A shelf between the side plates of a small walking robot holds its batteries low down.

- Datum: crank axis and middle plane; x forward, y left, z up.
- Plates: inner faces at y ±35.2. Each has two round collars, 5.7 mm bore and 1.5 mm deep, at x ±10, z −33.2, with a 2.8 mm hole behind.
- Above: a 9 V block, 26.5 × 17.5 mm and 51.7 mm long with its clip, lies crosswise at z −32.3, centred on x −3.25. It slides in from the rear under a cover 66.4 mm wide (only 51.8 mm in its lowest 2.1 mm, so that its ends pass over kerbs and bosses), which one M2.5 screw holds at x −24.5, y 18.
- Below: a two-cell AA holder, 58 × 32 mm, its face at z −36, with M2 screws at x −4.5, y ±14.
- Leads: four of 1.3 mm need an anchor against tugging. Two of them go up to the block near the right rear corner.
- Load: about 100 g of batteries, holder and clip, and falls from a table.
- 20,000 a year.

Both batteries share one polycarbonate deck, 1.8 mm thick, the block on top and the cell holder underneath. Round bosses, two at each side, enter the plates' collars, so the shelf is located before its screws go in. Their pilots run crosswise and need two side cores in the mould.

The block has to slide over the holder's screws, so the heads sink into counterbores 2.2 mm deep. Pads and ribs below bring the holder's face to z −36 and give those counterbores depth. Kerbs 1.8 mm high guide the cover and spread apart at the rear, where it enters.

For the leads there is a bar 3 mm wide at the front edge, with a slot beside it for a cable tie, so a tug ends there and not at the plugs. A notch 3.4 mm wide at the right rear lets the block's two leads up.

The model, in build123d:

```python
"""Battery carrier. The AA holder hangs under it; the 9 V block lies on it, under its cover."""

import math
from build123d import *

DRAFT, FINE_DRAFT = 1, 0.6
PLAY = 0.2
PLATE_LEVEL = 36
WEB = 1.6
PLATE_IN, PLATE_OUT = PLATE_LEVEL - WEB / 2, PLATE_LEVEL + WEB / 2
RIM = 1.5
FOOT_HOLE = 2.7
FOOT_NUT_BOSS_D = 8.4
FRAME_PILOT = 2.1
PILOT_L = 8.5
PLATE_PEG_AT = (11.5, -10)
PLATE_PEG_D = 6
BASE_BOSS_D = 5.6
BASE_BOSS_L = 9.1
BLOCK_W = 26.5
BLOCK_T = 17.5
BLOCK_X = -3.25
RAIL_Z = PLATE_PEG_AT[1] - PLATE_PEG_D / 2
COVER_T = 1.3
COVER_PLAY = 0.5
COVER_TOP, COVER_L = RAIL_Z - PLAY, BLOCK_W + 2 * (COVER_PLAY + COVER_T)
COVER_REAR, COVER_FRONT = BLOCK_X - COVER_L / 2, BLOCK_X + COVER_L / 2
COVER_SCREW_AT = (-24.5, 18)
CARRIER_T, CARRIER_REAR, CARRIER_W, CARRIER_SCREW_X = 1.8, -21, 67, 10
CARRIER_TOP, CARRIER_FRONT = COVER_TOP - COVER_T - BLOCK_T - 0.3, COVER_FRONT + RIM
CARRIER_Z, CARRIER_UNDER = CARRIER_TOP - CARRIER_T / 2, CARRIER_TOP - CARRIER_T
KERB_Y, KERB_H = PLATE_IN - BASE_BOSS_L, (BASE_BOSS_D - CARRIER_T) / 2
LEAD_NOTCH_AT, LEAD_NOTCH_W = (-16.5, -30.4), 3.4
STRAP_AT, STRAP_BAR, STRAP_W, STRAP_T = (18, -19), 3, 2.5, 1  # the cable tie that anchors all four battery leads
HOLDER_W = 32
HOLDER_X = -4.5
HOLDER_SCREW_Y = 14
HOLDER_Z, HOLDER_SCREW_Z = CARRIER_Z - BASE_BOSS_D / 2, CARRIER_TOP - 2.2
SIDES = RIGHT, LEFT = -1, 1
CUT = Mode.SUBTRACT


def belt(*rounds):
    """The outline of a belt laid anticlockwise round circles (centre, radius); a negative radius is a hollow."""
    rounds = [(Vector(c), r) for c, r in rounds]
    pairs = list(zip(rounds, rounds[1:] + rounds[:1]))
    normals = []
    for (a, ra), (b, rb) in pairs:
        cosine = (ra - rb) / (b - a).length
        normals.append((b - a).normalized().rotate(Axis.Z, -math.degrees(math.acos(round(cosine, 9)))))
    with BuildSketch(mode=Mode.PRIVATE) as outline:
        with BuildLine():
            for k, ((a, ra), (b, rb)) in enumerate(pairs):
                TangentArc(a + normals[k - 1] * ra, a + normals[k] * ra, tangent=normals[k - 1].rotate(Axis.Z, 90))
                if (a + normals[k] * ra - b - normals[k] * rb).length > 1e-4:
                    Line(a + normals[k] * ra, b + normals[k] * rb)
        make_face()
    return outline.sketch


def disc(d, at=(0, 0)):
    return Sketch([Face(Wire.make_circle(d / 2)).moved(Pos(*at))])


def oblong(w, h, at=(0, 0)):
    return Sketch([Face.make_rect(w, h).moved(Pos(*at))])


def slot(d, a, b):
    return belt((a, d / 2), (b, d / 2))


def tablet(w, h, r, at=(0, 0)):
    with BuildSketch(mode=Mode.PRIVATE) as outline:
        with Locations(at):
            RectangleRounded(w, h, r)
    return outline.sketch


def raised(outline, start, end, draft=0, mode=Mode.ADD):
    """Extrudes the outline from z = start to z = end; with draft it narrows on the way."""
    solid = extrude(outline, abs(end - start), dir=(0, 0, 1), taper=draft, mode=Mode.PRIVATE)
    return add((solid if end > start else solid.mirror(Plane.XY)).moved(Pos(0, 0, start)), mode=mode)


(strap_x, strap_y), (notch_x, notch_y) = STRAP_AT, LEAD_NOTCH_AT
with BuildPart() as carrier:
    with BuildSketch() as deck:
        add(tablet(CARRIER_FRONT - CARRIER_REAR, CARRIER_W, 1, ((CARRIER_FRONT + CARRIER_REAR) / 2, 0)))
        add(slot(FOOT_NUT_BOSS_D, COVER_SCREW_AT, (0, COVER_SCREW_AT[1])))
        add(tablet(2 * STRAP_BAR + 4, STRAP_W + 6, 1, (strap_x - STRAP_BAR / 2 - 2, strap_y)))
        add(oblong(STRAP_T + 1, STRAP_W + 1, (strap_x - (STRAP_BAR + STRAP_T + 1) / 2, strap_y)), mode=CUT)
        add(slot(LEAD_NOTCH_W, (notch_x, notch_y + 0.2), (notch_x, -PLATE_OUT)), mode=CUT)
    raised(deck.sketch, CARRIER_UNDER, CARRIER_TOP)
    with BuildSketch() as kerb:  # flared at the rear, where the cover slides in
        with BuildLine():
            inside = [(COVER_REAR + 4, KERB_Y + 1), (-CARRIER_SCREW_X - 1, KERB_Y), (COVER_FRONT + 0.1, KERB_Y)]
            outside = [(CARRIER_FRONT, KERB_Y + 2), (COVER_REAR + 4, KERB_Y + 2)]
            Polyline(*inside, *[(x, -y) for x, y in inside[::-1] + outside[::-1]], *outside, close=True)
        make_face()
    raised(kerb.sketch, CARRIER_TOP, CARRIER_TOP + KERB_H - 0.1)
    raised(disc(BASE_BOSS_D + 0.4, COVER_SCREW_AT), CARRIER_UNDER, HOLDER_Z, DRAFT)
    raised(disc(FOOT_HOLE, COVER_SCREW_AT), HOLDER_Z, CARRIER_TOP, mode=CUT)
    for side in SIDES:
        end = Plane.XZ.offset(-side * PLATE_IN)
        for x in (-CARRIER_SCREW_X, CARRIER_SCREW_X):
            extrude(end * disc(BASE_BOSS_D, (x, CARRIER_Z)), BASE_BOSS_L, dir=(0, -side, 0))
            extrude(end * disc(FRAME_PILOT + 0.1, (x, CARRIER_Z)), side * PILOT_L, taper=FINE_DRAFT, mode=CUT)
        pad = HOLDER_X, side * HOLDER_SCREW_Y
        raised(disc(7.4, pad), CARRIER_UNDER, HOLDER_Z, DRAFT)
        raised(oblong(HOLDER_W - 6, 1.4, pad), CARRIER_UNDER, HOLDER_Z, DRAFT)
        with Locations((*pad, CARRIER_TOP)):
            CounterBoreHole(1.1, 2.2, CARRIER_TOP - HOLDER_SCREW_Z, CARRIER_TOP - HOLDER_Z)

result = carrier.part
```
